- Covers the computer and radio on the back of a truck's screen stand, against knocks and curious hands.
- Datum: a point on the flat steel back panel; y across, z up, depth outward.
- Computer: 160 x 100 and 42 deep, centred at y 150. Radio: 100 x 70 and 30 deep, at y -150. Both are level with the datum. The computer has no fan and gives off 20 W, the radio 4 W.
- Two 50 long spacers with M4 threads stand at y ±237.
- Cable holes in the panel, 24 across, at y ±267.5 and 40 up, must be covered too.
- An aerial with an M12 stud stands upright on top, at y -150 and 18 out from the panel. It has to be outside any metal.
- The panel ends at y ±285 and 82 up. Screws to keep free lie 98 below the datum.
- 120 a year, indoors.

A tray folded from one sheet covers all of it. DC01 at 1.5 mm resists knocks and folds to a tight 1.5 inner radius. It is powder coated.

The cable holes set the width. They reach out to y 279.5, so the tray is 564 wide, 561 inside. A height of 136 covers the holes and the computer, and stays 14 under the panel's top edge and 30 above the lower screws. The face rests on the 50 mm spacers, so the tray is 51.5 deep and clears the computer by 8.

The four walls stop 3 mm short of the outer corners. They fold without colliding, and nothing needs welding or grinding.

Two 4.5 holes in the face take the M4 screws. A 12.5 hole in the top wall takes the aerial's stud, so the aerial stands in free air and comes off with the cover.

The top and bottom walls each have 32 slots of 5 x 30, 12 apart from y -122 to 250, and 10 to 40 out from the panel. They let air rise past the computer, and are too narrow for a finger. A closed cover would get too hot inside. Its 0.15 m2 of steel sheds about 5.5 W/m2K, so 24 W would warm the air in it by 24 / (0.15 x 5.5) = 29 K, to 59 °C in a 30 °C hall; many fanless computers allow only 50.

With the slots, a rise of 18 K is enough. The 0.14 m2 of steel that is left sheds 0.14 x 5.5 x 18 = 14 W. Warm air over half the cover's height, 0.068 m, draws a flow through both rows at 0.6 x √(9.81 x 0.068 x 18 / 312) = 0.12 m/s. Each row is 0.0046 m2 open, and air takes up 1100 J/m3K, so the flow carries off 0.0046 x 0.12 x 1100 x 18 = 11 W. That makes 25 W against 24, at about 48 °C in the same hall. It is still to be measured at full load.

The model, in CadQuery:

```python
"""Computer cover. The origin is the datum on the back panel; x runs across (the brief's y), y up (its z) and z outward."""

import cadquery as cq

CLEAR = {3: 3.4, 4: 4.5, 5: 5.5, 6: 6.6, 8: 9, 10: 11, 12: 13.5, 16: 17.5}  # screw clearance holes, ISO 273
BOX = (564, 136, 51.5)
BOX_T = 1.5
BOX_SCREW_Y = (-237, 237)
RADIO_Y = -150
AERIAL, AERIAL_OUT = (12, 20, 100), 18  # stud, foot and height, and its distance from the screen's back
VENT, VENT_X, VENT_Z = (30, 5), range(-122, 251, 12), 25  # length and width of a slot, the slots' places across, and their middle's distance from the panel


def folded(plane, span, depth, t, r):
    """The section of a channel of thickness t, open towards the panel, with inner radius r."""
    outer = r + t
    return (
        cq.Workplane(plane)
        .moveTo(span / 2, 0)
        .lineTo(span / 2, depth - outer)
        .tangentArcPoint((-outer, outer))
        .lineTo(-span / 2 + outer, depth)
        .tangentArcPoint((-outer, -outer))
        .lineTo(-span / 2, 0)
        .lineTo(-span / 2 + t, 0)
        .lineTo(-span / 2 + t, depth - outer)
        .tangentArcPoint((r, r))
        .lineTo(span / 2 - outer, depth - t)
        .tangentArcPoint((r, -r))
        .lineTo(span / 2 - t, 0)
        .close()
    )


width, height, depth = BOX
r = BOX_T
cover = folded("XZ", width, depth, BOX_T, r).extrude(height / 2 - BOX_T - r, both=True)
cover = cover.union(folded("YZ", height, depth, BOX_T, r).extrude(width / 2 - BOX_T - r, both=True))

screws = (
    cq.Workplane("XY", origin=(0, 0, depth))
    .pushPoints([(y, 0) for y in BOX_SCREW_Y])
    .circle(CLEAR[4] / 2)
    .extrude(-BOX_T)
)
aerial = (
    cq.Workplane("XZ", origin=(RADIO_Y, height / 2, AERIAL_OUT))
    .circle((AERIAL[0] + 0.5) / 2)
    .extrude(BOX_T)
)
vents = (  # vents, through the top and bottom walls alike
    cq.Workplane("XZ", origin=(0, height / 2, 0))
    .pushPoints([(x, VENT_Z) for x in VENT_X])
    .slot2D(*VENT, angle=90)
    .extrude(height)
)

result = cover.cut(screws).cut(aerial).cut(vents)
```
